A drill rig's feed beam hangs at its tail from a cross shaft, and the shaft's ends ride on two slanting struts. This part ties one shaft end to one strut; a separate cap closes round the strut from outside. Datum: where the two axes cross, at right angles.

- Strut: tube 70 across. It must slide freely when the cap is slack and hold about 250 kN along its axis when tight.
- Cap: parting face 2 outside the strut's axis, lugs 50 thick, with six 21 mm holes for M20 × 80 cap screws of grade 12.9: 56 to either side, at −50, 0 and +50 along the strut.
- Shaft: 109.94 across, M12 thread in its underside, 93 from the strut's axis. Its end may come to 43 from that axis.
- A bearing flange faces it 139 from the strut's axis.
- The beam's floor passes 115 from the shaft's axis as the beam tilts.
- Wet grit. 120 a year.

Friction has to hold 250 kN on a plain tube. Six M20 screws at about 210 kN, pressing two faces with friction 0.12, hold 300 kN. Three rows of screws need length, so the block is 150 long.

It also turns past the beam's floor. With 75 along the strut and 80 across, its corners swing at 110, inside the 115 allowed.

The bore is 70.4, so the slack strut slides. The parting face stands 2 mm back from the axis, which leaves a 4 mm gap to the cap, and the screws draw the halves onto the tube before they can meet. Threads are 32 deep in the four outer holes. At that depth the drill points of the two middle holes would break into the shaft's socket: they would end 46.75 from the strut's axis, and the socket's floor lies at 43. So these two are 34 deep at full drill diameter, which ends their points at 41.25, and are tapped 28 deep with a bottoming tap; the screws enter 26.

On the inner side a socket 110 across and 95 deep takes the shaft; such depth carries bending without a weld. The back face lies at 138, 1 mm from the bearing. A 13.5 hole from below lets one screw keep the shaft in. The block is milled from thick S355, with bore and socket finished in one setting to keep them square.

CAD program (OpenSCAD, mm):

```openscad
// Strut clamp. The origin is on the strut's axis in the lower end face, 75 below the shaft's axis; the shaft comes from -x.

$fn = 192;
eps = 0.01;

PITCH = 2.5;  // M20
CORE = 17.5;  // M20
CLEAR = 13.5; // M12
STRUT_D = 70;
CROSS_SHAFT = 110; // the shafts carry the clamps in deep sockets
SHAFT_SEAT = 95;
SPLIT = 2;
CLAMP_PLAY = 0.4;  // the bores are wider than the tubes,
CLAMP_DRAW = 0.18; // and the bolts draw each half in until it bears
CLAMP_ROWS = [-50, 0, 50];

bore = STRUT_D + CLAMP_PLAY;
height = 150;
screw = 20;
bolt_y = 56;
back = 138;
boss = CROSS_SHAFT / 2 + 25;
corner = 6;
SHAFT_SCREW_IN = 45; // from a socket's mouth to the screw that keeps its shaft; it sits near mid-depth, where the shaft's rocking strains it least

middle = height / 2;

// Blind thread down from z = 0, drilled that many pitches deeper.
module tap(depth, pitches = 3) {
    end = depth + pitches * PITCH;
    rotate_extrude()
        polygon([
            [0, eps],
            [screw / 2, eps],
            [screw / 2, -depth],
            [CORE / 2, -depth],
            [CORE / 2, -end],
            [0, -end - 0.3 * CORE]
        ]);
}

module body() {
    linear_extrude(height)
        hull() {
            for (side = [-1, 1])
                translate([-back + corner, side * (boss - corner)])
                    circle(corner);
            translate([-SPLIT - 1, -boss])
                square([1, 2 * boss]);
        }
}

module clamp_half() {
    difference() {
        body();

        translate([CLAMP_DRAW, 0, -eps])
            cylinder(d = bore, h = height + 2 * eps);

        for (y = [-bolt_y, bolt_y], row = CLAMP_ROWS)
            translate([-SPLIT, y, middle + row])
                rotate([0, 90, 0])
                    if (row != 0)
                        tap(screw + 12);
                    else
                        // Beside the shaft's socket the holes stop short of its floor, and need a bottoming tap
                        tap(screw + 8, 2.4);

        // Shaft's socket
        translate([-back - eps, 0, middle])
            rotate([0, 90, 0])
                cylinder(d = CROSS_SHAFT, h = SHAFT_SEAT + eps);

        // Shaft's screw, from below
        translate([SHAFT_SCREW_IN - back, 0, -eps])
            cylinder(d = CLEAR, h = middle + eps);
    }
}

clamp_half();
```
